A robot joint's printed cap closes onto a cast housing in a greenhouse where water drips, and the seam between them has to keep it out; 180 a year. Three feet of 4.5 mm diameter under the cap's screws set the gap at 1.3 mm. Seen along the joint's axis, the cap's rim is a 78 mm circle outside and 71 mm inside, extended on one side to a straight front 41.4 mm from the axis, about 67 mm wide over its 5 mm corners. The feet stand at (35, 27), (35, -27) and (-34.5, 0) mm, the last in a 7 mm wide boss, and the seam is tilted by 12° toward the front. The cap comes off for service.

The gap is fixed by the feet, so the seal must be soft enough to fill it without bending a printed cap. Closed-cell foam does that and doesn't soak up water.

A 2 mm sheet in a 1.3 mm gap is squeezed by 0.7 mm, or 35%. The feet take the screws' force, so the squeeze doesn't depend on how hard they are tightened.

The gasket covers the whole rim and is cut flat, in the tilted plane of the seam, so its outline is slightly longer than the view along the axis. Along the barrel it is 3.5 mm wide. Three holes fit round the feet, which also hold it in place when the cap goes on.

The narrowest web, beside the rear foot, is about 1.2 mm. A laser cuts that cleanly from sheet and needs no die.

CAD program (CadQuery, mm):

```python
"""Small gasket."""

import math
import cadquery as cq

CLEAR = {2: 2.4, 2.5: 2.9, 3: 3.4, 4: 4.5, 5: 5.5, 6: 6.6, 8: 9, 10: 11, 12: 13.5}

R = 39  # barrel
TOP = 42  # the cap's crown
PARTING, SLOPE, NOSE = 21, 12, 42  # the cap's seam: height on the axis, slope toward the neck, and where it ends
WALL = 3.5
CAP_SCREWS = ((35, 27), (35, -27), (-34.5, 0))
CAP_M = 2.5
SHOULDER = (8, 36.5, 33.5, 5)  # the small housings' square shoulder: start, half widths at start and end, corner
GASKET_T, GASKET_GAP = 2, 1.3


def polar(r, angle):
    return r * math.cos(math.radians(angle)), r * math.sin(math.radians(angle))


def seam_plane():
    along = polar(1, SLOPE)
    return cq.Plane((0, 0, PARTING), xDir=(along[0], 0, along[1]), normal=(-along[1], 0, along[0]))


def make_skin():
    """The outer body of the cap, as far as its end at the nose."""
    start, wide, narrow, corner = SHOULDER
    shoulder = (
        cq.Workplane("XY")
        .polyline([(start, -wide), (NOSE - 0.5, -narrow), (NOSE - 0.5, narrow), (start, wide)])
        .close()
        .extrude(TOP)
        .edges("|Z")
        .edges(">X")
        .fillet(corner)
    )
    beyond = cq.Workplane("XY").box(20, 200, 200, centered=(False, True, True)).translate((NOSE - 0.6, 0, 0))
    return cq.Workplane("XY").circle(R).extrude(TOP).union(shoulder).cut(beyond)


def opening():
    """The room under the cap, with a boss for each cap screw that stands in the wall."""
    room = cq.Workplane("XY").circle(R - WALL).extrude(TOP)
    width = 4 * CAP_M - 3
    for x, y in CAP_SCREWS:
        if math.hypot(x, y) < R:
            outward = cq.Plane((x, y, 0), xDir=(x, y, 0), normal=(0, 0, 1))
            room = room.cut(cq.Workplane(outward).center(5, 0).slot2D(10 + width, width).extrude(TOP))
    return room


def make_gasket():
    """Closed-cell foam, flat in the seam's plane; the cap squeezes it by 35%"""
    plane = cq.Workplane(seam_plane()).workplane(offset=GASKET_GAP).plane
    # the screws draw the cap down on these, which sets the gasket's squeeze
    feet = cq.Workplane("XY").pushPoints(CAP_SCREWS).circle((CLEAR[CAP_M] + 1.6) / 2).extrude(TOP)
    rim = make_skin().cut(opening()).cut(feet)

    # the rim's section in the seam, laid flat
    below = cq.Workplane("XY").box(200, 200, 100, centered=(True, True, False)).translate((0, 0, -100))
    section = cq.Workplane(obj=rim.val().moved(cq.Location(plane).inverse)).intersect(below).faces(">Z").val()
    return cq.Workplane(obj=cq.Solid.extrudeLinear(section, cq.Vector(0, 0, GASKET_T)))


result = make_gasket()
```
